This is the middle section of a servo motor's frame; it holds the wound stator, takes its heat and joins the two end castings, whose faces lie 75.1 mm apart. From the front face, it receives a 77.96 mm spigot, 6 mm long with an O-ring, and M4 screws on a 94 mm circle at 30, 120, 210 and 300 degrees; at the rear, a 79.96 mm spigot of the same length, also with an O-ring, and M4 screws at 30, 150, 240 and 300 degrees (anticlockwise from the right, seen from the front). The steel stator, 80.09 to 80.11 mm across, lies 25.4 to 50.8 mm behind the front face, has a 3.1 mm notch at the bottom down to 38 mm radius, and reacts 3.61 N m even at 120 °C; M6 mounting screws at 50 mm radius on the diagonals need room for their heads, and longer versions may follow the 10,000 a year.

The section is constant apart from its bores, so I extrude it in 6063-T6 and saw it to length; a longer motor then needs only another cut. It measures 88.6 mm across the flats. Hollows of 9.5 mm radius in the corners keep the wall 6.9 mm from each mounting screw's axis, enough for a 10 mm head, and leave 3.1 mm of metal round the stator.

The bore is 80 mm from the rear and steps to 78 mm at 25.4 mm from the front, which gives the stator a 1 mm shoulder. The 0.09 mm or more of shrink centres it, but the lightest fit is lost near 120 °C. A 3 mm radial hole, 38.1 mm from the front, therefore takes a pin into the notch, loaded with 95 N.

The four broad ribs give the M4 holes their metal: 11 mm of thread in 14 mm of drilling. Both bores have lead-ins for the O-rings. The left and right sides also have two V grooves each.

The model, in FreeCAD:

```python
"""Stator housing: z = 0 is its front face, and the rear lies toward -z.

HOUSING_AT, HOUSING_END and STACK_AT count from the motor's mounting face, which lies FLANGE_T in front of that.
"""

import math

import FreeCAD as App
import Part
from FreeCAD import Vector

LEAD_IN = 0.5
EDGE_BREAK = 0.4  # round the cut faces of the flange and both housings, where a hand meets them
TIE_CIRCLE = 94  # the screws that hold flange and rear housing to the stator housing
FRONT_TIES, REAR_TIES = (30, 120, 210, 300), (30, 150, 240, 300)  # degrees round the axis
TIE_THREAD = 11
TIE_DRILLED = 14
FLANGE_T = 9.9
HOUSING_AT, HOUSING_END = -FLANGE_T, -85
HOUSING_L = HOUSING_AT - HOUSING_END
FLAT, RIB_HALF, HOLLOW_R = 44.3, 27.7, 9.5  # half across the flats, half a rib, the hollows that clear the bolts
VEE_FLOOR, VEE = 41, (10.2, 14.6, 16.2, 19)  # the grooves in each side: their floor, and their four edges over the axis
FRONT_BORE, STATOR_BORE = 78, 80
KEY_PIN_D = 3
KEY_PIN_L = 6
STACK = 25.4
STACK_AT = -48
STACK_FRONT = STACK_AT + STACK / 2


def polar(radius, angle):
    return radius * math.cos(math.radians(angle)), radius * math.sin(math.radians(angle))


def outline(corners):
    """A polygon through corners (x, y, radius)."""
    points = [Vector(x, y, 0) for x, y, _ in corners]
    arcs = []
    for i, (x, y, radius) in enumerate(corners):
        corner = points[i]
        back = (points[i - 1] - corner).normalize()
        ahead = (points[(i + 1) % len(points)] - corner).normalize()
        half_angle = back.getAngle(ahead) / 2
        setback = radius / math.tan(half_angle)
        inward = (back + ahead).normalize()
        middle = corner + inward * (radius / math.sin(half_angle) - radius)
        arcs.append((corner + back * setback, middle, corner + ahead * setback))
    edges = []
    for i, (start, middle, end) in enumerate(arcs):
        edges.append(Part.Arc(start, middle, end).toShape())
        edges.append(Part.LineSegment(end, arcs[(i + 1) % len(arcs)][0]).toShape())
    return Part.Face(Part.Wire(edges))


def revolved(corners):
    """Half a section (radius, z), revolved about Z."""
    points = [Vector(r, 0, z) for r, z in corners]
    face = Part.Face(Part.makePolygon(points + points[:1]))
    return face.revolve(Vector(0, 0, 0), Vector(0, 0, 1), 360)


def left_and_right(half):
    return [*half, *[(-x, *rest) for x, *rest in reversed(half)]][::-1]


def drilled(diameter, depth, thread, thread_depth):
    """A blind hole down from z = 0, with the drill's point, and its thread at the major diameter."""
    r = diameter / 2
    top = [(thread / 2, 0), (thread / 2, -thread_depth), (r, -thread_depth)]
    return revolved([(0, 0), *top, (r, -depth), (0, -depth - r / math.tan(math.radians(70)))])


def ties(angles, z=0):
    return [Vector(*polar(TIE_CIRCLE / 2, angle), z) for angle in angles]


def housing_corners():
    upper = [(FLAT, VEE[0], 0.8), (VEE_FLOOR, VEE[1], 0.8), (VEE_FLOOR, VEE[2], 0.8), (FLAT, VEE[3], 0.8), (FLAT, RIB_HALF, 1), (RIB_HALF, RIB_HALF, HOLLOW_R), (RIB_HALF, FLAT, 2)]
    return left_and_right([*upper[::-1], *[(x, -y, radius) for x, y, radius in upper]])


front, rear, shoulder = FRONT_BORE / 2, STATOR_BORE / 2, STACK_FRONT - HOUSING_AT
housing = outline(housing_corners()).extrude(Vector(0, 0, -HOUSING_L))
housing = housing.makeChamfer(EDGE_BREAK, [e for e in housing.Edges if e.BoundBox.ZLength < 1])
bore = revolved([(0, 0), (front + LEAD_IN, 0), (front, -1), (front, shoulder), (rear, shoulder), (rear, 1 - HOUSING_L), (rear + LEAD_IN, -HOUSING_L), (0, -HOUSING_L)])
housing = housing.cut(bore)  # the stator stops on the shoulder

front_tie = drilled(3.3, TIE_DRILLED, 4, TIE_THREAD)
rear_tie = front_tie.rotated(Vector(0, 0, 0), Vector(1, 0, 0), 180)
for place in ties(FRONT_TIES):
    housing = housing.cut(front_tie.translated(place))
for place in ties(REAR_TIES, -HOUSING_L):
    housing = housing.cut(rear_tie.translated(place))

key_pin = Part.makeCylinder(KEY_PIN_D / 2, KEY_PIN_L, Vector(0, -FLAT, STACK_AT - HOUSING_AT), Vector(0, 1, 0))
housing = housing.cut(key_pin)

result = housing
Part.show(result)
```
